The single front wheel of a remote-control sweeper is steered through 65° each way. This part joins the wheel to the steering stem.
- Datum: the steering axis, at the level 50 mm above the tyre's top.
- Wheel: 280 mm across, tyre 85 mm wide. With its spacers it fills 162 mm along the axle.
- Axle: 17 mm thick, 190 mm below the datum and 20 mm behind it.
- Stem: its foot is 30 mm thick and rises from the datum.
- A 16 mm stop pin stands up 55 mm to the left of the stem.
- The fixed steering head ends 19 mm above the datum.
- Load on the wheel: 1,600 N, doubled over bumps; 320 N sideways at the floor; 1,600 N backward from a kerb; 60 N·m of steering torque.
- 200 a year, in wet and grit.

A U of flat bar needs no welded corners. I bend it from 80 × 10 mm S355 with a 15 mm inner radius and 162 mm between the legs, to take the wheel and its spacers.

The weakest place is the crown beside the stem. Over a bump each leg pushes up with 1,600 N, 71 mm from the stem's edge: 114 N·m over 1,333 mm³, or 85 MPa. The side force brings it to about 125 MPa, and a kerb twists it at 60. The 10 mm crown also stays 9 mm below the steering head.

The legs reach 210 mm below the crown's underside. The axle holes, 17.3 mm, lie 20 mm behind the middle of the bar, with 11 mm of metal left behind and below them. The holes for stem and stop pin have 0.3 mm play for welding. All holes are drilled after bending, so the axle's two line up.

CAD program (build123d, mm):

```python
"""Fork. Flat bar, bent to a U. The crown's underside is z = 0."""

from build123d import *

SIDES = RIGHT, LEFT = -1, 1
WELD_GAP = 0.3  # round a bar or tube that is welded into a hole
TRAIL = 20
FRONT_R = 140
FORK_T, FORK_BEND, FORK_INNER, FORK_TOP, FORK_LEG, CROWN_W, FORK_HOLE = 10, 15, 162, 340, 195, 80, 17.3
LOWER_CONE_Z = 357
STEM_Z, STEM_THREAD = FORK_TOP - FORK_T, 12
SPLINE_D = 17
SPLINE_PLAY = 0.04
STEM = [(30, FORK_T), (38, LOWER_CONE_Z - FORK_TOP), (29.98, 18), (28, 92), (19.98, 17 + STEM_THREAD), (SPLINE_D - SPLINE_PLAY, 49)]  # diameter and length of each step, from the foot up
STOP_R = 55
STOP_D = 16


def fold(at, out, up, t, radius, leg=0):
    """The section of a square bend. It starts at a point on the sheet's inner face, runs out, and turns away from up into a straight leg."""
    with BuildSketch(Plane(at, x_dir=out, z_dir=Vector(out).cross(Vector(up)))) as sketch:
        with Locations((0, -radius)):
            Circle(radius + t)
            Circle(radius, mode=Mode.SUBTRACT)
            Rectangle(radius + t, radius + t, align=Align.MIN, mode=Mode.INTERSECT)
        if leg:
            with Locations((radius, -radius)):
                Rectangle(t, leg, align=(Align.MIN, Align.MAX))
    return sketch.sketch


def rod(d, z0, z1, at=((0, 0),), plane=Plane.XY, mode=Mode.ADD):
    """Round bosses from z0 to z1 over a plane."""
    with Locations(*[plane.location * Pos(x, y, (z0 + z1) / 2) for x, y in at]):
        Cylinder(d / 2, abs(z1 - z0), mode=mode)


def holes(d, z0, z1, at=((0, 0),), plane=Plane.XY):
    rod(d, z0, z1, at, plane, Mode.SUBTRACT)


def pad(w, h, radius, z0, z1, at=((0, 0),), plane=Plane.XY, mode=Mode.ADD):
    """Blocks with round corners from z0 to z1 over a plane."""
    with BuildSketch(plane.offset(min(z0, z1))) as sketch:
        with Locations(*at):
            RectangleRounded(w, h, radius) if radius else Rectangle(w, h)
    extrude(sketch.sketch, abs(z1 - z0), mode=mode)


half = FORK_INNER / 2 - FORK_BEND
with BuildPart() as part:
    pad(2 * half, CROWN_W, 0, 0, FORK_T)
    for s in SIDES:
        extrude(fold((s * half, 0, 0), (s, 0, 0), (0, 0, 1), FORK_T, FORK_BEND, FORK_LEG), CROWN_W / 2, both=True)
    holes(STEM[0][0] + WELD_GAP, 0, FORK_T)
    holes(STOP_D + WELD_GAP, 0, FORK_T, [(STOP_R, 0)])
    holes(FORK_HOLE, -FORK_INNER, FORK_INNER, [(TRAIL, FRONT_R - STEM_Z)], Plane.YZ)

result = part.part
```
